Two 6202 ball bearings (15 x 35 x 11 mm) carry the wheel axle of a small indoor robot. They sit in one 35 mm bore with 6.5 mm between their facing sides. The axle is a light press fit in the inner rings and is pushed through both after they are in the housing. Something between the bearings must pass that push, up to 2 kN, from one inner ring to the other, so that it doesn't go through the balls. The inner rings measure 21.4 mm outside. The part turns with them and must touch neither the outer rings nor the bore. It has to be near the middle when the axle arrives, because nobody can reach it then. The robot has two such axles, so 240 are needed a year.

The length is the gap itself, 6.5 mm, with both ends faced. The ends are 20 mm across, inside the 21.4 mm of the inner rings, so they can't reach the outer ones. The bore is 15.5 mm and lets the 15 mm axle through freely.

A plain ring would drop to the bottom of the housing, 7.5 mm off centre, and block the axle. A collar of 34 mm in the middle holds it within 0.5 mm of the centre. The collar is 3.5 mm wide, which leaves 1.5 mm to the bearing on each side.

Inside the 0.3 mm chamfers, each end face has about 92 mm². The 2 kN push makes 22 MPa there, so aluminium is enough, and it turns quickly from bar.

The part in CadQuery (millimetres):

```python
"""Wheel spacer."""

import cadquery as cq

SPACER_COLLAR = 3.5
AXLE_COLLAR = 20
WHEEL_BEARING, WHEEL_BEARING_XS = (15, 35, 11), (147.5, 165)  # 6202

bearing = WHEEL_BEARING
seats = WHEEL_BEARING_XS
d = AXLE_COLLAR

length = seats[1] - seats[0] - bearing[2]
low = (length - SPACER_COLLAR) / 2

collar = cq.Workplane("XY", origin=(0, 0, low)).circle((bearing[1] - 1) / 2).extrude(SPACER_COLLAR)
spacer = (
    cq.Workplane("XY")
    .circle(d / 2)
    .extrude(length)
    .union(collar)
    .faces(">Z")
    .workplane()
    .hole(bearing[0] + 0.5)
    .faces("<Z or >Z")
    .edges()
    .chamfer(0.3)
)

result = spacer
```
